An ultrasonic height sensor looks straight down from the crossbar of a drone's landing gear. It weighs 60 g, measures 68 × 36 mm at its back, and has four M3 threads there on 50 × 26 mm. Two clamps on the bar present flat feet, 14 mm along the bar and 12 mm across, with upward M5 threads 100 mm apart, centred on the sensor. The feet end 18 mm below the axis of the 14 mm bar. Design the piece between feet and sensor for 3 g landings, mud and daily rinsing; 300 will be needed a year.

At 3 g the sensor weighs under 2 N, so stiffness and strength come cheaply. A strip of 1.5 mm 5052-H32 across the 100 mm span sees about 3 MPa. It is laser-cut flat, tumbled to take off the edges, and anodised.

I make it 36 mm wide, the same as the sensor, and 124 mm long, which leaves 12 mm beyond each clamp screw. The corners are rounded to 8 mm.

The sensor goes on first, with M3 screws from above through 3.4 mm holes; there are 11 mm between plate and bar for their heads. The plate then goes up against the feet with two M5 screws from below through 5.5 mm holes. Their heads stay 11 mm clear of the sensor's ends, so the sensor comes off with its plate in the field.

The part in OpenSCAD (millimetres):

```openscad
// Sensor plate.

$fn = 96;

clear_m3 = 3.4;
clear_m5 = 5.5;
sensor_clamps = 100;
sensor_screws = [50, 26];
sensor_plate = [124, 36];
corner_r = 8;
sheet_t = 1.5;

module rounded_rectangle(size, r) {
    offset(r = r)
        square([size[0] - 2 * r, size[1] - 2 * r], center = true);
}

linear_extrude(height = sheet_t)
    difference() {
        rounded_rectangle(sensor_plate, corner_r);

        for (x = [-1, 1])
            translate([x * sensor_clamps / 2, 0])
                circle(d = clear_m5);

        for (x = [-1, 1], y = [-1, 1])
            translate([x * sensor_screws[0] / 2, y * sensor_screws[1] / 2])
                circle(d = clear_m3);
    }
```
